The freight floor of a cargo drone must lift out for access to the fuel tank below. Each end of the floor needs a support on an upright plywood wall, 6 mm thick, whose top is 176 mm wide and level with the floor's underside. This part is that support.

Take the middle of the wall's top edge as datum. The floor is 3 mm plywood, and its two screws at each end are 70 mm either side of the datum. They are 2.9 x 16 mm tapping screws, driven from above. Their line lies 7.5 mm in front of the wall's face.

Floor, radios and freight weigh about 5 kg. In a 3 g gust the more heavily loaded end carries up to 100 N downward. In a 1.5 g downward gust, each screw at that end is pulled with up to 25 N. The floor comes out several times a year. We need 24 a year.

A 6 mm plywood edge is too thin for screws that are taken out again and again, so the wall gets a solid strip along its top. I saw it from spruce, 15 x 15 mm and 176 mm long, the full width of the wall. This is a saw cut and two drilled holes.

With a 15 mm section, the screw line at 7.5 mm runs through the middle, with equal wood on both sides. After the 3 mm floor, 13 mm of each screw is left to bite. The 2.0 mm pilot holes go right through, so a screw never bottoms.

The strip is glued to the wall over 176 x 15 = 2,640 mm². The 100 N load is then only 0.04 MPa in the joint. The ends are cut square.

The model, in build123d:

```python
"""Cleat. The origin is the middle of its top face, 7.5 mm in front of the wall's face; x points away from the wall, z up."""

from build123d import *

PILOT = {2.2: 1.6, 2.9: 2.0, 3.5: 2.5}  # pilot holes for tapping screws
CLEAT, CLEAT_HALF, CLEAT_SCREW_Y = 15, 88, 70
Z = Vector(0, 0, 1)
CUT = Mode.SUBTRACT
BASE = (Align.CENTER, Align.CENTER, Align.MIN)


def frame(origin, z, x=None):
    return Plane(origin, x_dir=x, z_dir=z).location


def block(x0, x1, y0, y1, z0, z1, mode=Mode.ADD):
    """A box of the open part, by its limits."""
    with Locations(((x0 + x1) / 2, (y0 + y1) / 2, (z0 + z1) / 2)):
        Box(abs(x1 - x0), abs(y1 - y0), abs(z1 - z0), mode=mode)


def rod(start, direction, d, length, mode=Mode.ADD):
    """A cylinder of the open part, or a hole in it."""
    with Locations(frame(start, direction)):
        Cylinder(d / 2, length, align=BASE, mode=mode)


with BuildPart() as cleat:
    block(-CLEAT / 2, CLEAT / 2, -CLEAT_HALF, CLEAT_HALF, -CLEAT, 0)
    for j in (1, -1):
        rod((0, j * CLEAT_SCREW_Y, 0), -Z, PILOT[2.9], CLEAT, CUT)

result = cleat.part
```
